- A child pushes this toothed cord through a toy gyroscope's head and pulls it right out, up to ten times, to spin the rotor. Pull: up to 50 N.
- It drives a 9-tooth pinion, module 1.25, 20 degrees, profile shift +0.5, by at least three turns a pull. Datum: the rack's reference line, 6.25 mm from the pinion's axis.
- The head's outside is round at the cord's height, 32.9 mm in radius. Its centre lies 21.55 mm from the datum, on the pinion's side and level with the pinion's axis along the cord.
- Channel: from 1.4 mm on the pinion's side to 3.4 mm behind the datum, and 3.8 mm high. A key fills its upper rear corner, 0.8 mm wide and 1.0 mm deep, so that the cord enters one way only.
- It also has to brake the rotor: through a window 2.8 mm wide and 3.9 mm high it must reach the rim, 11 mm behind the outer surface. Nothing pointed.
- 50,000 a year.

Three turns of nine teeth ask for 27, or 106 mm. But the ring stops on the head with its centre 40 mm along the cord from the pinion, so the first 20.5 mm of rack never reaches the pinion. With 31 teeth that leaves 101 mm a pull, or 2.9 turns, which misses the three by 5 mm. So I give it 34, which is 134 mm of rack: 113 mm a pull, or 3.2 turns. The section is 3.5 mm high and 4.55 mm over the teeth, an easy fit in the channel. A rebate of 0.9 × 0.9 mm along the upper rear edge clears the key.

The cord must bend a little in the hand, slide and not snap, so acetal is the choice. Behind the tooth gaps 2.05 mm of back remains, less the rebate: about 6.4 mm², or 7.8 MPa of tension in a straight 50 N pull. That pull runs along the datum, 2.2 mm in front of the middle of this back, and so bends it too: 110 N·mm on a section modulus of 2.27 mm³ is 48 MPa, or 56 MPa in all while the cord stays straight. Acetal yields at about 65 MPa, so there is little in hand. A crooked pull adds more bending, which a test must cover.

The last 12 mm carries no teeth and is only about 2 mm wide, so it passes the window and reaches the rim with 1 mm to spare. Its end is rounded. At the other end a ring of 25 mm with a 19 mm hole takes a child's finger. The shape is flat, so the mould needs no slides.

The part in build123d (millimetres):

```python
"""Ripcord. A rack that runs flat side down between the shell's guides, and is pulled right out by its ring."""

import math
from build123d import *

DRAFT = 1
FINE = 0.6  # draft of ribs, bosses and bores
PRESSURE_ANGLE = 20
BACKLASH = 0.1
ROOT_ROUND = 0.3
CORD_PINION = (1.25, 9, 0.5, 0.8)  # the pinion that the rack drives: module, teeth, profile shift and addendum, the last two in modules


def lean(height, angle=DRAFT):
    return abs(height) * math.tan(math.radians(angle))


CORD_T, CORD_BACK, CORD_TEETH, CORD_SHANK, CORD_NOSE, CORD_KEY = 3.5, 3.3, 34, 7, 12, 0.9  # the five teeth next to the ring never reach the pinion
HANDLE_D, HANDLE_BORE, HANDLE_H = 25, 19, 4.4
ARC = "arc"  # marks a point that an arc runs through


def outline(*points):
    """A closed outline in the open sketch, anticlockwise whichever way it is listed."""
    if sum(a[0] * b[1] - a[1] * b[0] for a, b in zip(points, points[1:] + points[:1])) < 0:
        points = points[::-1]
    with BuildLine() as line:
        for last, point, following in zip(points[-1:] + points[:-1], points, points[1:] + points[:1]):
            if len(point) == 3:
                ThreePointArc(last, point[:2], following)
            elif len(last) == 2:
                Line(last, point)
    make_face(line.edges())


def turned(*points, arc=(0, 360), mode=Mode.ADD, on=Plane.XY):
    """Revolves an outline of (radius, z) about Z."""
    with BuildSketch(Plane.XZ) as section:
        outline(*points)
    solid = revolve(section.sketch, Axis.Z, arc[1] - arc[0], mode=Mode.PRIVATE)
    add(on.location * Rot(0, 0, arc[0]) * solid, mode=mode)


def peg(d, z0, z1, draft=FINE, lead=0, on=Plane.XY):
    """A round boss of diameter d at its root z0."""
    r, way = d / 2 - lean(z1 - z0, draft), math.copysign(1, z1 - z0)
    turned((0, z0), (d / 2, z0), *([(r, z1 - way * lead), (r - lead, z1)] if lead else [(r, z1)]), (0, z1), on=on)


def bore(d, z0, z1, draft=FINE, lead=0, on=Plane.XY):
    """A hole with its mouth at z0, of diameter d at its end z1."""
    r, way = d / 2 + lean(z1 - z0, draft), math.copysign(1, z1 - z0)
    turned((0, z0), *([(r + lead, z0), (r, z0 + way * lead)] if lead else [(r, z0)]), (d / 2, z1), (0, z1), mode=Mode.SUBTRACT, on=on)


def slab(x, y, z, mode=Mode.ADD):
    with Locations((min(x), min(y), min(z))):
        Box(abs(x[1] - x[0]), abs(y[1] - y[0]), abs(z[1] - z[0]), align=Align.MIN, mode=mode)


module = CORD_PINION[0]
pitch, tip, root = math.pi * module, -module, module
half = lambda y: (pitch / 2 - BACKLASH * module) / 2 + math.copysign(lean(y, PRESSURE_ANGLE), y)
start = HANDLE_D / 2 + CORD_SHANK
end = start + CORD_TEETH * pitch
nose, foot = end + CORD_NOSE, root - ROOT_ROUND * module / 2
rack = [point for k in range(CORD_TEETH) for x in [start + (k + 0.5) * pitch] for point in (
    (x - half(foot), foot), (x - half(tip), tip), (x + half(tip), tip), (x + half(foot), foot), (x + pitch / 2, root, ARC))]
with BuildPart() as cord:
    with BuildSketch():
        outline((HANDLE_BORE / 2 + 1, CORD_BACK), (HANDLE_BORE / 2 + 1, tip), (start - 2, tip), (start - 0.5, foot), *rack[:-1], (end, root),
                (nose - 1, root), (nose, (root + CORD_BACK) / 2, ARC), (nose - 1, CORD_BACK))
    extrude(amount=CORD_T)
    # A rebate along its back clears the shell's key
    slab((HANDLE_D / 2 + 1, nose), (CORD_BACK - CORD_KEY, CORD_BACK), (CORD_T - CORD_KEY, CORD_T), Mode.SUBTRACT)
    peg(HANDLE_D, 0, HANDLE_H, DRAFT, 0.5)
    bore(HANDLE_BORE, HANDLE_H, 0, DRAFT, 0.5)

result = cord.part
```
